- Carry the light of two lamps on a circuit board to the front panel, one above the other, without mixing them up.
- Datum: x back from the board's front edge, y from the lamps' line, z from the board's top.
- Lamps face up at x 3.0 and 10.6. Keep 1.2 mm above the board free over them.
- Panel: outer face x -1.9, 0.8 thick, 3.0 mm holes at z 3.2 (front lamp) and z 8.2 (rear lamp). It slides on from the front afterwards.
- Board: 1.57 thick, two unplated 1.3 mm holes at x 5.3 and 7.85, y 1.5. Nothing may stick out below.
- Neighbours leave y -2.0 to 2.5, but only to 2.0 ahead of x 4.4 and below z 1.2.
- Must be flame retardant (V0); air to 55 °C.
- 8,000 a year.

Both beams must turn through a right angle. The part is clear polycarbonate V0, moulded in a polished tool, with two guides 3 mm square.

The rear guide has room for a wide bend of 6 mm mean radius. The front one has only 2 mm from its foot to its axis, so a 45 degree face mirrors the light. Polycarbonate reflects fully beyond about 39 degrees, so the face needs no coating.

Round noses, 2.4 mm across, end flush with the panel and have 0.3 mm free in the holes. Their chamfered tips help the panel on.

A side frame joins the guides and stands on the board. It touches part of the mirror over 0.5 of its 3 mm width, which costs some light. Two pegs, 1.5 mm long, stay inside the board. Each is 1.2 mm thick with four ribs measuring 1.39 mm across, which crush in the 1.3 mm hole and hold without glue.

The model, in CadQuery:

```python
"""Port light pipe."""

import cadquery as cq

FACE_X = -1.9
PIPE_GUIDES, PIPE_W = [(3, 3.2, 0), (10.6, 8.2, 6)], 3
FOOT_Z = 1.2
NOSE_X = 1
NOSE_D = 2.4
LEAD_IN = 0.3
PIPE_PEGS, PEG_D, PEG_L, PEG_HOLE = (5.3, 7.85), 1.2, 1.5, 1.3
RIB_D = 0.4
RIB_L = 1.2
CRUSH = 0.09
PIPE_FRAME, PIPE_FRAME_Y = [(4.5, 0), (8.7, 0), (9.4, 3), (9.4, 10), (7.6, 10), (7.2, 8.6), (2, 8.6), (2, 3), (4.5, 2)], (1, 2.3)


def peg():
    """Hangs from z = 0: a pilot with four crush ribs."""
    pilot = cq.Workplane("XY").circle(PEG_D / 2).extrude(-PEG_L).faces("<Z").chamfer(0.25)
    ribs = (
        cq.Workplane("XY")
        .rect(2 * PEG_D, RIB_D)
        .extrude(-RIB_L)
        .union(cq.Workplane("XY").rect(RIB_D, 2 * PEG_D).extrude(-RIB_L))
        .intersect(cq.Workplane("XY").circle((PEG_HOLE + CRUSH) / 2).extrude(-RIB_L))
    )
    return pilot.union(ribs)


def light_guides(guides, width):
    """Square guides with round noses; where a wide turn has no room, a 45 degree face mirrors the light."""
    h = width / 2
    pair = cq.Workplane("XY")
    for x, z, r in guides:
        if r:
            section = (
                cq.Workplane("XZ")
                .moveTo(x - h, FOOT_Z)
                .lineTo(x - h, z - r)
                .tangentArcPoint((x - r, z - h), relative=False)
                .lineTo(NOSE_X, z - h)
                .lineTo(NOSE_X, z + h)
                .lineTo(x - r, z + h)
                .tangentArcPoint((x + h, z - r), relative=False)
                .lineTo(x + h, FOOT_Z)
                .close()
            )
        else:
            section = (
                cq.Workplane("XZ")
                .polyline([(x - h, FOOT_Z), (x + h, FOOT_Z), (x + h, z - h), (x - h, z + h), (NOSE_X, z + h), (NOSE_X, z - h),
                           (x - h, z - h)])
                .close()
            )
        nose = (
            cq.Workplane("YZ", origin=(NOSE_X, 0, z))
            .circle(NOSE_D / 2)
            .extrude(FACE_X - NOSE_X)
            .faces("<X")
            .chamfer(LEAD_IN)
        )
        pair = pair.add(section.extrude(h, both=True).union(nose))
    return pair.combine()


post, guides = peg(), light_guides(PIPE_GUIDES, PIPE_W)
pipe = (
    cq.Workplane("XZ", origin=(0, PIPE_FRAME_Y[1], 0))
    .polyline(PIPE_FRAME)
    .close()
    .extrude(PIPE_FRAME_Y[1] - PIPE_FRAME_Y[0])
    .union(guides)
)
for x in PIPE_PEGS:
    pipe = pipe.union(post.translate((x, PIPE_W / 2, 0)))

result = pipe
```
